- Joins the gearmotor, wheel bearing and vertical guides of one sprung drive wheel. Two per robot, left and right; 300 a year.
- Datum: axle axis, and the plane of two vertical 12 mm guide posts, 52 mm ahead of and behind the axle.
- Gearmotor: face 60 mm inboard; 24 mm boss on the axle; four M4 screws on a 70 mm circle centred 10 mm above it.
- Bearing housing: 42 mm body, flange face 19 mm outboard, four M4 screws on a 54 mm circle.
- Guide blocks on the posts: faces 15 mm outboard, centres 17 mm above the axle, four M5 threads each at 30.5 x 50 mm.
- Springs, 25 mm across, press down round the posts 60 mm above the axle, up to 124 N each.
- Travel: 7 mm down, 8 up. A floor plate lies 32 mm below the axle, cut away beyond 13 mm outboard.
- More than 48 mm inboard, stay within 50 mm fore and aft of the axle.
- Motor torque: 5 N m peak.

Motor and bearing housing face each other across the guides, and the springs push from above. An upside-down U answers all three: one leg for the motor, one for the housing and guide blocks, and a top for the springs. It is laser-cut from 4 mm steel, folded twice and zinc-plated.

The motor's leg ends 22 mm below the axle, so it clears the floor plate at full droop. The outer leg passes through the plate's cutout and can go to 27 mm. The U is 152 mm long at the guides but tapers to 80 mm at the motor, to miss the frame. Front and back are alike, so one part turned round fits both sides.

The M4 holes are tapped in the sheet. The guide blocks get 6 mm holes for their M5 screws: they settle on the posts first and are then tightened, so the slide doesn't bind. The 14 mm holes in the top keep clear of the posts.

The model, in FreeCAD:

```python
"""Wheel carrier. Z = 0 is the top of the U, 60 mm above the axle; X = 0 is the plane of the guide posts, and +X points outboard."""

import math
import FreeCAD as App
import Part
from FreeCAD import Vector

CHASSIS_T = 4
CHASSIS_Z = 24
FLOOR = CHASSIS_Z + CHASSIS_T
WHEEL_D = 120
AXLE_Z = WHEEL_D / 2
CARRIER_X0 = 135
CARRIER_X1 = 214
CARRIER_W = 152
CARRIER_T = 4
CARRIER_TOE = 80  # the motor's leg is narrower, to miss the frame
CARRIER_TAPER = (150, 175)
CARRIER_Z = 120
MOTOR_OFFSET = 10
MOTOR_PCD = 70
MOTOR_BOSS = 24
HOUSING_D = 42
FLANGE_PCD = 54
DROOP = 7
SLIDER = (42, 28, 70)  # long bearing block of size SC12L with a plain polymer liner
SLIDER_AXIS = 15
SLIDER_HOLES = (30.5, 50)
SLIDER_FLOAT = 6  # holes for M5: the blocks find their place on the posts before they are screwed tight
GUIDE_X = CARRIER_X1 - CARRIER_T - SLIDER_AXIS
GUIDE_Y = 52
GUIDE_FOOT = 7
GUIDE_HOLE = 14
SLIDER_Z = FLOOR + GUIDE_FOOT + DROOP + SLIDER[2] / 2
SIDES = (1, -1)


def grid(pitch, x=0, y=0):
    return [(x + i * pitch[0] / 2, y + j * pitch[1] / 2) for i in SIDES for j in SIDES]


def polar(r, *angles):
    return [(r * math.cos(math.radians(a)), r * math.sin(math.radians(a))) for a in angles]


MOTOR_HOLES = [(x - MOTOR_OFFSET, y) for x, y in polar(MOTOR_PCD / 2, 45, 135, 225, 315)]
FLANGE_HOLES = polar(FLANGE_PCD / 2, 45, 135, 225, 315)
SLIDER_SCREWS = [p for s in SIDES for p in grid(SLIDER_HOLES[::-1], AXLE_Z - SLIDER_Z, s * GUIDE_Y)]


def prism(points, direction):
    return Part.Face(Part.makePolygon(points + points[:1])).extrude(direction)


def bends(shape, z):
    """The edges across the sheet at that height."""
    return [e for e in shape.Edges if abs(e.CenterOfMass.y) < 0.01 and abs(e.CenterOfMass.z - z) < 0.01
            and abs(e.Length - CARRIER_W) < 0.01]


x0, x1 = CARRIER_X0 - GUIDE_X, CARRIER_X1 - GUIDE_X
z0, z1 = AXLE_Z - 22 - CARRIER_Z, AXLE_Z - 27 - CARRIER_Z
section = [(x0, z0), (x0, 0), (x1, 0), (x1, z1),
           (x1 - CARRIER_T, z1), (x1 - CARRIER_T, -CARRIER_T), (x0 + CARRIER_T, -CARRIER_T), (x0 + CARRIER_T, z0)]
carrier = prism([Vector(x, -CARRIER_W / 2, z) for x, z in section], Vector(0, CARRIER_W, 0))

# every bend has an inner radius of one thickness
carrier = carrier.makeFillet(CARRIER_T, bends(carrier, -CARRIER_T))
carrier = carrier.makeFillet(2 * CARRIER_T, bends(carrier, 0))

cuts = []
narrow, wide = (x - GUIDE_X for x in CARRIER_TAPER)
for s in SIDES:
    taper = [(-GUIDE_X, CARRIER_TOE / 2), (narrow, CARRIER_TOE / 2), (wide, CARRIER_W / 2), (-GUIDE_X, CARRIER_W / 2)]
    cuts.append(prism([Vector(x, s * y, -CARRIER_Z) for x, y in taper], Vector(0, 0, 2 * CARRIER_Z)))
    cuts.append(Part.makeCylinder(GUIDE_HOLE / 2, CARRIER_T, Vector(0, s * GUIDE_Y, -CARRIER_T)))

for x, holes in ((CARRIER_X0, ((MOTOR_BOSS + 0.3, [(0, 0)]), (4, MOTOR_HOLES))),
                 (CARRIER_X1 - CARRIER_T, ((HOUSING_D + 0.3, [(0, 0)]), (4, FLANGE_HOLES), (SLIDER_FLOAT, SLIDER_SCREWS)))):
    for d, places in holes:
        for down, y in places:
            cuts.append(Part.makeCylinder(d / 2, CARRIER_T, Vector(x - GUIDE_X, y, AXLE_Z - CARRIER_Z - down), Vector(1, 0, 0)))

for c in cuts:
    carrier = carrier.cut(c)

result = carrier
Part.show(result)
```
